One of four folding arms of a 50 g toy quadcopter: it carries a motor, serves as a foot, and folded forms a quarter of a ball.
- x runs outward from the craft's axis, z up from the floor.
- Hinge: 1.7 mm steel screw as the pin, across the arm at x 25.3, z 23.1, in a fork 10.5 wide. Swing 90° upward. Open stop: face at x 22.3, z 17 to 21.4. Folded stop: shelf at z 21.4.
- A spring nose, radius 1.5, 4.4 wide, presses with 6 N from 78° above the outward direction, its centre 5.45 from the pin when open. It must hold both end positions.
- Motor 7 x 16, upright at x 70.7, top z 21.7; thrust 0.26 N. Propeller 56.6 across, blades' lowest edge z 24.7.
- Two 0.6 mm leads run from motor to fork at z 20.5, clear of the pin. A cover below has 1 mm pegs at x 36 and 62.5.
- Four folded arms: within 110 mm.
- 400,000 yearly.

Foot, guard and ball are one surface here: a petal 1.1 mm thick, cut from a ball of 52 mm radius, 56 mm wide and reaching x 105.3, past the blade tips at 99. Two windows let the propeller's air through, and a hollow spine between them stiffens the petal and hides the leads.

The motor's cup has six ribs that leave 6.91 mm for the 7 mm can, so it presses in without glue. At the hinge, the leads pass between two cheeks under a closed barrel of 2 mm radius round the pin.

The knuckle has a radius of 4.8 mm and two notches. The nose rests on a 35° flank and never reaches the bottom, so it keeps pushing the arm onto its stop: 6 x 5.45 x sin 35° = 19 mN m, against 0.26 x 45.4 = 12 from thrust. ABS, injection moulded, with one side core for the bores and both notches.

The model, in build123d:

```python
"""Arm."""

import functools
import math
from build123d import *

WALL = 1.0
DRAFT = 1.0
ON_FLOOR = (Align.CENTER, Align.CENTER, Align.MIN)
ROTOR_PITCH = 100
ROTOR_R = ROTOR_PITCH / math.sqrt(2)
MOTOR_D, MOTOR_L, MOTOR_TOP = 7, 16, 21.7  # 716 coreless motor
MOTOR_SEAT = MOTOR_TOP - MOTOR_L
HINGE_R, HINGE_Z, FOLD = 25.3, 23.1, 90
DRUM_R, HEEL_R = 4.8, 3.0
HEEL_FOOT = 17  # the heel meets the fork from here up to the shelf
DRUM_CORE_D, DRUM_CORE = 1.7, (2.9, 28)  # its radius and angle from the axis
DRUM_TAIL = 1.7  # how far the drum reaches behind the axis
GROOVE_W, BARREL_R, CHEEK_END, CHEEK_FOOT = 5.6, 2.0, 27.4, 14.2  # the leads pass between two thick cheeks, under the screw's barrel
PIVOT_BORE = 1.9
LEAD_IN = 0.4
LEAF_T = 0.3
LEAF_BEND_R = 1.2
NOSE_ANGLE, NOSE_R, NOTCH_FLANK = 78, LEAF_BEND_R + LEAF_T, 35
OPEN_DEPTH, FOLDED_DEPTH, NOTCH_PLAY = 0.85, 0.65, 0.25  # the nose stays on the flank, and presses the arm onto its stop
RAMP_R, RAMP_ANGLE = 4.45, 22  # from the open notch the drum goes on rising, so that thrust cannot fold a knocked arm
BALL_X, BALL_R, PETAL_T, PETAL_TIP = 59.5, 52, 1.1, 105.3
ROOT_X, ROOT_Z = 25.4, 15
PETAL_EDGE = [(24, 6.8), (30, 8.4), (37, 12.5), (45.4, 20), (54, 25), (68, 27.9), (84, 25.5), (94, 20), (100.3, 14), (104.3, 6.5)]
WINDOW_EDGE = [(42.7, 7.5), (44.7, 12), (54, 19.8), (68, 23.4), (83, 21.6), (92.5, 16.8), (98.5, 11), (101.2, 6.2), (100.4, 3.1), (95, 1.7),
               (87, 1.6), (80.5, 1.9), (77, 3.2), (74.3, 5.4), (70.5, 6.35), (66, 5.6), (61, 4.8), (54, 4.0), (47.5, 4.3), (44, 5.1)]
EDGE_EYE, WINDOW_EYE = (BALL_X, 0, 77), (64.5, 12, 77)  # the edges' faces point here
SPINE_TOP = [(HINGE_R + DRUM_R, HINGE_Z), (30.6, 20), (33, 15.8), (38, 11.2), (45, 7.3), (54, 5.2), (68, 5.8)]
SPINE_ROOF = [(CHEEK_END, HINGE_Z - BARREL_R), (29.5, 19.2), (32.2, 15.2), (37.4, 10.45), (44.6, 6.45), (54, 4.25), (68, 4.85)]
SPINE_PLAN = [(18, 5.35, 4.85), (30, 5.35, 4.85), (37, 4.6, 2.2), (46, 3.6, 1.5), (55, 3.4, 1.5), (62, 3.95, 1.9), (68, 4.0, 1.9)]
SPINE_HIGH, SPINE_WALL, SPINE_ROUND = 29, 0.95, 0.7
CUP_FOOT_R, CUP_TOP_R, CUP_TOP, CUP_ROOM_R = 5.9, 5.4, 15, 4.45
CUP_RIBS, CUP_RIB_W, CUP_GRIP, LEAD_HOLE = 6, 0.9, MOTOR_D - 0.09, 4.6  # crush ribs on the 7 mm can
CUP_RIDGE_R, CUP_RIDGE_OUT = 2.0, 0.45  # a ridge runs up the cup from the saddle
SADDLE_X, SADDLE_Z, SADDLE_HALF, SADDLE_ROUND = 60, 7.6, 4.35, 1.8
RIB_R, RIB_SHIFT = 1.4, 2.9  # the rib from the cup sinks into the tip
PEGS_X = (36, 62.5)
PEG_HOLE = 0.91
PEG_L = 2.6
PEG_BOSS = 2.9
FORK_BACK = HINGE_R - DRUM_R - 0.3


def lean(height, angle=DRAFT):
    return height * math.tan(math.radians(angle))


def on_hinge(radius, angle):
    """A point (x, z) round the hinge's axis."""
    return HINGE_R + radius * math.cos(math.radians(angle)), HINGE_Z + radius * math.sin(math.radians(angle))


def ahead(point, angle, length):
    """The point that lies length further on, at that slope."""
    return point[0] + length * math.cos(math.radians(angle)), point[1] + length * math.sin(math.radians(angle))


def on_ball(x, y=0, radius=BALL_R):
    """Height of the petal's outer face over a point of the plan."""
    return BALL_R - math.sqrt(radius**2 - (x - BALL_X) ** 2 - y**2)


def drafted(sketch, start, end, angle=DRAFT):
    """The plan as it is at height start, narrowing by the draft on its way up or down to end."""
    face = sketch.faces()[0].moved(Pos(0, 0, start))
    with BuildPart() as prism:
        extrude(face if face.normal_at().Z > 0 else -face, amount=abs(end - start), taper=angle)
        if end < start:
            mirror(about=Plane.XY.offset(start), mode=Mode.REPLACE)
    return prism.part


def block(length, width, start, end, at=(0, 0), angle=DRAFT):
    """A drafted rectangular block."""
    with BuildSketch() as plan:
        with Locations(at):
            Rectangle(length, width)
    return drafted(plan.sketch, start, end, angle)


def post(diameter, start, end, at=(0, 0), angle=DRAFT):
    """A drafted round post or core pin."""
    with BuildPart() as pin:
        with Locations(Location((*at, start), (0 if end > start else 180, 0, 0))):
            Cone(diameter / 2, diameter / 2 - lean(abs(end - start), angle), abs(end - start), align=ON_FLOOR)
    return pin.part


def slab(points, half, plane=Plane.XZ):
    """A polygon drawn on an upright plane and carried half to each side."""
    with BuildPart() as part:
        with BuildSketch(plane):
            with BuildLine():
                Polyline(*points, close=True)
            make_face()
        extrude(amount=half, both=True)
    return part.part


def rod(diameter, x, z, y0, y1, angle=0):
    """A cylinder along y, or a core pin that narrows towards +y."""
    with BuildPart() as part:
        with BuildSketch(Plane((x, y0, z), z_dir=(0, 1, 0))):
            Circle(diameter / 2)
        extrude(amount=y1 - y0, taper=angle)
    return part.part


@functools.cache
def ball(radius):
    with BuildPart() as part:
        with Locations(Pos(BALL_X, 0, BALL_R) * Rot(90, 0, 0) * Rot(0, 0, 90)):
            Sphere(radius)
    return part.part


def fan(points, eye, closed):
    """The cone from the eye through an outline on the ball."""
    with BuildPart() as cone:
        for z in (-10, 45):
            spread = [(eye[2] - z) / (eye[2] - on_ball(x, y)) for x, y in points]
            seen = [(eye[0] + (x - eye[0]) * k, eye[1] + (y - eye[1]) * k) for (x, y), k in zip(points, spread)]
            with BuildSketch(Plane.XY.offset(z)):
                with BuildLine():
                    Spline(*seen, periodic=closed)
                    if not closed:
                        Line(seen[-1], seen[0])
                make_face()
        loft(ruled=True)
    return cone.part


@functools.cache
def petal_outline():
    return fan([*PETAL_EDGE, (PETAL_TIP, 0), *[(x, -y) for x, y in reversed(PETAL_EDGE)]], EDGE_EYE, False)


@functools.cache
def petal_windows():
    return [fan([(x, side * y) for x, y in WINDOW_EDGE], (WINDOW_EYE[0], side * WINDOW_EYE[1], WINDOW_EYE[2]), True) for side in (1, -1)]


def spine_plan(level, inset):
    with BuildSketch() as plan:
        with BuildLine():
            for side in (1, -1):
                edge = [(row[0], side * (row[level] - inset)) for row in SPINE_PLAN]
                Line(*edge[:2])
                Spline(*edge[1:], tangents=((1, 0), (1, 0)), tangent_scalars=(1, 1))
            for row in (SPINE_PLAN[0], SPINE_PLAN[-1]):
                Line((row[0], row[level] - inset), (row[0], inset - row[level]))
        make_face()
    return plan.sketch


def spine_flanks(inset):
    with BuildPart() as flanks:
        loft([spine_plan(1, inset).moved(Pos(0, 0, -1)), spine_plan(2, inset).moved(Pos(0, 0, SPINE_HIGH))], ruled=True)
    return flanks.part


def heel_x(z):
    """The heel leans with the fork's stop, so that the two meet over their whole height."""
    return HINGE_R - HEEL_R - lean(HINGE_Z - z)


@functools.cache
def spine():
    """Knuckle, neck and spine as one solid."""
    tail = (HINGE_R - DRUM_TAIL, HINGE_Z + math.sqrt(DRUM_R**2 - DRUM_TAIL**2))
    heel = (HINGE_R - DRUM_TAIL, HINGE_Z + math.sqrt(HEEL_R**2 - DRUM_TAIL**2))
    with BuildPart() as part:
        with BuildSketch(Plane.XZ):
            with BuildLine():
                ThreePointArc(tail, on_hinge(DRUM_R, 45), SPINE_TOP[0])
                Spline(*SPINE_TOP, tangents=((0, -1), (1, 0.1)), tangent_scalars=(1, 1))
                Polyline(SPINE_TOP[-1], (SPINE_TOP[-1][0], -0.5), (heel_x(-0.5), -0.5), on_hinge(HEEL_R, 180))
                ThreePointArc(on_hinge(HEEL_R, 180), on_hinge(HEEL_R, 150), heel)
                Line(heel, tail)
            make_face()
        extrude(amount=8, both=True)
        add(spine_flanks(0), mode=Mode.INTERSECT)
        crest = part.edges().filter_by(lambda e: e.bounding_box().max.X > HINGE_R + 2 and e.bounding_box().min.Z > 3 and abs(e.center().Y) > 2.5)
        fillet(crest, SPINE_ROUND)
    return part.part


@functools.cache
def arm_room():
    """The lead channel under the spine and the room under the cup's floor."""
    with BuildPart() as room:
        with BuildSketch(Plane.XZ):
            with BuildLine():
                Spline(*SPINE_ROOF, tangents=((1, -0.6), (1, 0.1)), tangent_scalars=(1, 1))
                Polyline(SPINE_ROOF[-1], (SPINE_ROOF[-1][0], -0.8), (FORK_BACK, -0.8), (FORK_BACK, CHEEK_FOOT), (CHEEK_END - 0.1, CHEEK_FOOT), SPINE_ROOF[0])
            make_face()
        extrude(amount=8, both=True)
        add(spine_flanks(SPINE_WALL), mode=Mode.INTERSECT)
        add(post(2 * CUP_ROOM_R + 0.6, -0.8, MOTOR_SEAT - WALL + 0.05, (ROTOR_R, 0)))
    return room.part


@functools.cache
def cup_room():
    """The motor's seat: six ribs grip the can."""
    with BuildPart() as room:
        add(post(2 * CUP_ROOM_R, CUP_TOP + 1, MOTOR_SEAT, (ROTOR_R, 0)))
        with BuildPart(mode=Mode.PRIVATE) as ribs:
            with PolarLocations(CUP_ROOM_R, CUP_RIBS, 180 / CUP_RIBS):
                add(block(3, CUP_RIB_W + 0.2, MOTOR_SEAT - 1, CUP_TOP - 0.3, angle=0.6))
            with BuildSketch(Plane.XZ):
                Polygon((0, 0), (CUP_GRIP / 2, 0), (CUP_GRIP / 2, CUP_TOP - 1.2), (CUP_GRIP / 2 + 0.5, CUP_TOP), (0, CUP_TOP), align=None)
            revolve(axis=Axis.Z, mode=Mode.SUBTRACT)
        with Locations((ROTOR_R, 0)):
            add(ribs.part, mode=Mode.SUBTRACT)
    return room.part


def lead_groove():
    """Runs under and behind the barrel, so that neither the screw nor a stop can reach the leads."""
    top, foot = HINGE_Z + DRUM_R + 1, CHEEK_FOOT - 1
    with BuildPart() as groove:
        with BuildSketch(Plane.XZ):
            with BuildLine():
                ThreePointArc(on_hinge(BARREL_R, 270), on_hinge(BARREL_R, 200), on_hinge(BARREL_R, 140))
                Polyline(on_hinge(BARREL_R, 140), ahead(on_hinge(BARREL_R, 140), 50, 3.4), (HINGE_R, top), (FORK_BACK, top), (FORK_BACK, foot), (CHEEK_END + 1, foot),
                         SPINE_ROOF[0], on_hinge(BARREL_R, 270))
            make_face()
        extrude(amount=GROOVE_W, both=True)
        flank = [(GROOVE_W / 2 + lean(abs(z - HINGE_Z)), z) for z in (foot - 1, HINGE_Z, top + 1)]
        add(slab([*flank, *[(-y, z) for y, z in reversed(flank)]], 40, Plane.YZ), mode=Mode.INTERSECT)
    return groove.part


def notch(angle, points):
    """A cut across the drum, drawn with x along the radius at that angle."""
    return Pos(HINGE_R, 0, HINGE_Z) * Rot(0, -angle, 0) * slab(points, 6)


def flank(depth, side, radius):
    """Foot and top of the flank that the nose bears on when it lies so deep; the top is at that radius."""
    orbit, slope = DRUM_R + NOSE_R - depth, math.radians(NOTCH_FLANK)
    touch = (orbit - NOSE_R * math.cos(slope), side * NOSE_R * math.sin(slope))
    along = orbit * math.sin(slope)
    down = (touch[0] - (orbit - NOSE_R - NOTCH_PLAY)) / math.sin(slope)
    up = math.sqrt(radius**2 - (orbit * math.cos(slope) - NOSE_R) ** 2) - along
    return [ahead(touch, side * (90 - NOTCH_FLANK), run) for run in (-down, up)]


def notches():
    """The open notch with its ramp, and the folded one."""
    foot, top = flank(OPEN_DEPTH, -1, RAMP_R)
    ramp = math.degrees(math.atan2(top[1], top[0])) - RAMP_ANGLE
    crest = ahead((0, 0), ramp, DRUM_R)
    beyond = (2 * crest[0] - top[0], 2 * crest[1] - top[1])
    opened = notch(NOSE_ANGLE, [foot, top, beyond, (6.5, beyond[1]), (6.5, 2.4), (5, 2.4), (foot[0], 0.6)])
    foot, top = flank(FOLDED_DEPTH, 1, DRUM_R + 0.7)
    folded = notch(NOSE_ANGLE - FOLD, [foot, top, (7.5, top[1]), (7.5, -3.2), (4.6, -1.5), (foot[0], -0.6)])
    return [opened, folded]


def drum_bores():
    """The pivot's bore with its lead-in, and a second one that cores the drum out."""
    with BuildPart() as bores:
        add(rod(PIVOT_BORE + 2 * lean(6, 0.55), HINGE_R, HINGE_Z, -6, 6, 0.55))
        add(rod(PIVOT_BORE + 2 * (1 + LEAD_IN), HINGE_R, HINGE_Z, -6, -5 + LEAD_IN, 45))
        add(rod(DRUM_CORE_D, *on_hinge(*DRUM_CORE), -6, 6, 0.55))
    return bores.part


def saddle():
    """The collar where the spine meets the cup."""
    with BuildPart() as part:
        add(block(12, 2 * SADDLE_HALF, -0.5, SADDLE_Z, (SADDLE_X + 5.4, 0), 5))
        fillet(part.edges().filter_by(lambda e: e.center().Z > 0 and e.center().X < SADDLE_X + 8), SADDLE_ROUND)
    return part.part


def tip_rib():
    """The round rib from the cup to the petal's tip."""
    with BuildPart() as part:
        with BuildSketch(Plane.YZ.offset(BALL_X + RIB_SHIFT)):
            with Locations((0, PETAL_T + 0.6)):
                Circle(RIB_R)
        revolve(axis=Axis((BALL_X + RIB_SHIFT, 0, BALL_R), (0, -1, 0)), revolution_arc=33)
    return part.part.rotate(Axis((BALL_X + RIB_SHIFT, 0, BALL_R), (0, -1, 0)), 15)


def peg_boss(x):
    return post(PEG_BOSS + 0.15, on_ball(x) + 6.8, on_ball(x) - 0.5, (x, 0), 0.6)


def peg_top(x):
    return on_ball(x, 0, BALL_R - WALL) + PEG_L


with BuildPart() as petal:
    add(ball(BALL_R))
    add(ball(BALL_R - PETAL_T), mode=Mode.SUBTRACT)
    add(petal_outline(), mode=Mode.INTERSECT)
    add(petal_windows(), mode=Mode.SUBTRACT)
    split(bisect_by=Plane.YZ.offset(ROOT_X))
with BuildPart() as back:
    add(spine())
    with Locations((ROTOR_R, 0, 0)):
        Cone(CUP_FOOT_R, CUP_TOP_R, CUP_TOP, align=ON_FLOOR)
    fillet(back.edges().filter_by(GeomType.CIRCLE).filter_by(lambda e: abs(e.radius - CUP_TOP_R) < 0.01), 0.3)
    add([saddle(), tip_rib()])
    add(post(2 * CUP_RIDGE_R, SADDLE_Z - 1, CUP_TOP - 0.6, (ROTOR_R - (CUP_FOOT_R + CUP_TOP_R) / 2 + CUP_RIDGE_R - CUP_RIDGE_OUT, 0), 2))
    add(slab([(ROTOR_R + 4, 1), (ROTOR_R + 4, 7), (ROTOR_R + 9, 6), (ROTOR_R + 9, 1)], WALL / 2))  # gusset
    add(ball(BALL_R - PETAL_T / 2), mode=Mode.INTERSECT)
with BuildPart() as bosses:
    add([peg_boss(x) for x in PEGS_X])
    add(ball(BALL_R - WALL), mode=Mode.INTERSECT)
    add(back.part, mode=Mode.INTERSECT)
with BuildPart() as arm:
    add(petal.part)
    add(back.part)
    add(slab([(15, HEEL_FOOT), (heel_x(HEEL_FOOT) + 0.3, HEEL_FOOT), (ROOT_X, ROOT_Z), (ROOT_X, 5), (15, 5)], 12), mode=Mode.SUBTRACT)  # relief under the heel
    add(arm_room().cut(bosses.part), mode=Mode.SUBTRACT)
    add(lead_groove(), mode=Mode.SUBTRACT)
    add(cup_room(), mode=Mode.SUBTRACT)
    with Locations((ROTOR_R, 0, MOTOR_SEAT)):
        Cylinder(LEAD_HOLE / 2, 3, mode=Mode.SUBTRACT)
    for x in PEGS_X:
        # The peg crushes on six flats and does not split its boss
        with BuildSketch(Plane.XY.offset(peg_top(x) + 0.3)):
            with Locations((x, 0)):
                RegularPolygon(PEG_HOLE / 2, 6, major_radius=False)
        extrude(amount=-6, mode=Mode.SUBTRACT)
    add([*notches(), drum_bores()], mode=Mode.SUBTRACT)

result = arm.part
```
